Packing tape, 55 mm wide, comes off its roll and has to be turned towards the first pressing roller. We need the idler that it turns over. Only the tape's dry back touches it.

It spins on a fixed 10 mm pin between two plates whose inner faces are 92 mm apart. The tape's middle runs midway between them. Pull on the tape rises to about 15 N as the roll runs out, the speed is under 0.4 m/s, and the roller starts and stops with each carton. It must start easily, or the tape jerks. Oil would spoil the glue. The plates leave room for up to 40 mm in diameter. One per machine, 60 a year.

Easy starting asks for a light roller, and running without oil asks for a material that slides on steel. Acetal gives both, so the roller is its own bearing and needs no bushes.

I make it 30 mm in diameter: a gentle bend for the tape, inside the 40 mm allowed. The length is 91.4 mm, which leaves 0.3 mm to each plate. The plates then keep it in place without collars, and a 55 mm tape has about 18 mm to wander on each side before it reaches an end.

The bore is 10.2 mm, loose enough for dust and for the plastic's shrinking in the cold; warmth only widens it. The outer edges have 1 mm chamfers. At 60 a year it is drilled, parted off and faced from 30 mm bar; a mould would never pay.

CAD program (build123d, mm):

```python
"""Guide roller."""

import math
from functools import cache
from build123d import *

TAPER_HALF = 46
TAPER_PIN = 10
RING_PLAY = 0.3
GUIDE_ROLLER_D = 30


def outline(*corners, r=0, mode=Mode.ADD):
    """Sketches a polygon; a corner is rounded by r, or by its own third figure."""
    spots, runs = [Vector(c[0], c[1]) for c in corners], []
    for k, spot in enumerate(spots):
        radius = corners[k][2] if len(corners[k]) > 2 else r
        a, b = (spots[k - 1] - spot).normalized(), (spots[(k + 1) % len(spots)] - spot).normalized()
        half = math.radians(a.get_angle(b)) / 2
        leg = radius / math.tan(half)
        runs.append((spot + a * leg, spot + (a + b).normalized() * (radius / math.sin(half) - radius), spot + b * leg))
    edges = [Edge.make_three_point_arc(*run) for run in runs if (run[0] - run[2]).length > 1e-6]
    edges += [Edge.make_line(runs[k - 1][2], run[0]) for k, run in enumerate(runs) if (runs[k - 1][2] - run[0]).length > 1e-6]
    face = Face(Wire(edges))
    add(face if face.normal_at().Z > 0 else -face, mode=mode)


def turned(*profile, mode=Mode.ADD):
    """Revolves a profile of (diameter, z) corners about z."""
    with BuildSketch(Plane.XZ) as section:
        outline(*((d / 2, *rest) for d, *rest in profile))
    revolve(section.sketch, Axis.Z, mode=mode)


def roller(bore):
    half = TAPER_HALF - RING_PLAY
    with BuildPart() as p:
        turned((bore, -half), (GUIDE_ROLLER_D - 2, -half), (GUIDE_ROLLER_D, 1 - half), (GUIDE_ROLLER_D, half - 1), (GUIDE_ROLLER_D - 2, half), (bore, half))
    return p.part


@cache
def make_guide_roller():
    """The tape's back runs on it."""
    return roller(TAPER_PIN + 0.2)


result = make_guide_roller()
```
